A plate dispenser's housing has a 21 mm high opening along its foot, through which the moving plate carrier reaches out. A barrier must keep spilt liquid on the deck from running in to the drive.

Measured from the deck surface at the middle of the barrier's screw row (x forward, y right, z up):

- Deck, 10 mm thick: 3.4 mm holes at y 0, ±85 and ±170, for M3 screws from below.
- A rubber gasket, 8 mm wide and 1 mm thick, lies between; squeeze it evenly to 0.8 mm. It pushes back with roughly 1 N/mm² (estimate).
- Housing walls: y ±185.5.
- Drain slots through the deck, 4.5 mm in x and 9 mm in y, lie behind the barrier's ends at x -9, y ±181.
- The rail's carriage passes at x -5.5; fixed hose fingers begin at x 4.5.
- The carrier's screw tips pass at z 12.
- Water, buffers, 70% ethanol; 4 to 40 °C.
- 300 are needed yearly.

The barrier should be as high as the traffic above allows, and stiff enough to press a gasket along its whole length with only five screws.

A flat aluminium bar, 8 x 10 mm, does this. On the squeezed gasket its top stands at 10.8 mm, 1.2 mm below the carrier's screw tips, and it closes half of the 21 mm opening. Its length of 370 mm leaves 0.5 mm at each housing wall. What liquid passes these gaps falls through the drain slots just behind them.

Height also gives stiffness. The gasket loads the bar with 8 N/mm, and between screws 85 mm apart it bows by 8 x 85⁴ / (384 x 69,000 x 667) = 0.02 mm in the inner spans and about 0.05 mm in the end ones, a quarter of the 0.2 mm squeeze. At 5 mm high it would have only an eighth of that stiffness.

The bar is sawn, tapped M3 from below to 6.5 mm and anodised. The threads are blind, so no liquid gets in from above.

The part in CadQuery (millimetres):

```python
"""Splash guard. z = 0 is its underside, 0.8 mm above the deck."""

import cadquery as cq

GUARD = (8, 370, 10)
GUARD_YS = (-170, -85, 0, 85, 170)
PITCH = {2.5: 0.45, 3: 0.5, 4: 0.7, 5: 0.8, 6: 1}


def holes(body, places, d, depth):
    return body.cut(cq.Workplane("XY").pushPoints(places).circle(d / 2).extrude(depth))


def tapped(body, places, d, depth):
    """Blind threads, with the tap drill two pitches deeper."""
    body = holes(body, places, d, depth)
    return holes(body, places, d - PITCH[d], depth + 2 * PITCH[d])


guard = cq.Workplane("XY").box(*GUARD, centered=(True, True, False))
result = tapped(guard, [(0, y) for y in GUARD_YS], 3, 6.5)
```
